- Job: the deck of a bench microscope. It carries the pillar and the work, and it gives the stand its footing.
- Datum: centre of the deck's top face.
- Pillar socket, 30 mm across, stands on the deck 112 mm behind the centre, held from below by an M10 bolt.
- A stiffening channel, 60 mm wide and 260 mm long, lies against the underside along the front-to-back centre line.
- Four posts, 12 mm across and 16 mm long, meet the underside 185 mm to each side and 120 mm to front and back. Under each is a rubber foot 22 mm across and 10 mm high.
- Load: 100 N pressed down 160 mm in front of the pillar.
- Room: 450 x 350 mm of bench. Mass below 2.5 kg.
- Dry, dusty indoor bench.
- 3,000 a year.

The feet span 370 x 240 mm, and the load falls 72 mm behind the front pair, so the deck only has to cover the feet: 400 x 270 mm.

Steel sheet of 2 mm, folded down on all four sides, weighs about 2.1 kg. At 3 mm it would pass the limit. The channel beneath takes the pillar's moment, so the sheet need not be thicker.

The skirts come down 21 mm. That hides the posts, whose ends are 18 mm below the deck's top, and leaves 7 mm above the bench. The feet clear the inside of the skirts by 2 mm.

The blank is laser-cut and folded with one inside radius of 1.5 mm. The corners are not welded: the side skirts run to within 0.6 mm of the front and back ones, which leaves the folds free. An 11 mm hole passes the M10 bolt. Powder coat follows the welding of posts and channel.

The part in FreeCAD (millimetres):

```python
"""Base."""

import FreeCAD as App
import Part
from FreeCAD import Vector

BASE_W = 400
BASE_D = 270
BASE_H = 21
BASE_R = 1.5
BASE_T, BOLT_HOLE = 2, 11
CORNER_GAP = 0.6  # the folded corners keep a slit
PILLAR_Y = 112


def channel(width, height, t, r, length):
    """A folded sheet along Y that is open downward, its top on z = 0."""
    blocks = []
    for inset in (0, t):
        w = width - 2 * inset
        block = Part.makeBox(
            w, length, height - inset, Vector(-w / 2, -length / 2, -height)
        )
        bends = [
            e
            for e in block.Edges
            if abs(e.CenterOfMass.z + inset) < 1e-6 and abs(e.CenterOfMass.x) > 1e-6
        ]
        blocks.append(block.makeFillet(r + t - inset, bends))
    outer, inner = blocks
    return outer.cut(inner)


bend = BASE_R + BASE_T
end_d = BASE_D - 2 * bend
ends = [
    Part.makeBox(2 * bend, end_d, 2 * bend, Vector(x - bend, -end_d / 2, -bend))
    for x in (-BASE_W / 2, BASE_W / 2)
]
# the side skirts run on to close the corners
skirt_d = BASE_D - 2 * (BASE_T + CORNER_GAP)
skirts = [
    Part.makeBox(
        BASE_T,
        skirt_d,
        BASE_H - bend - CORNER_GAP,
        Vector(x, -skirt_d / 2, -BASE_H),
    )
    for x in (-BASE_W / 2, BASE_W / 2 - BASE_T)
]

base = channel(BASE_D, BASE_H, BASE_T, BASE_R, BASE_W)
base.rotate(Vector(0, 0, 0), Vector(0, 0, 1), 90)
base = base.cut(ends)
base = base.fuse(
    [channel(BASE_W, BASE_H, BASE_T, BASE_R, BASE_D - 2 * (bend + CORNER_GAP))] + skirts
)
base = base.cut(Part.makeCylinder(BOLT_HOLE / 2, BASE_T, Vector(0, PILLAR_Y, -BASE_T)))

result = base.removeSplitter()
Part.show(result)
```
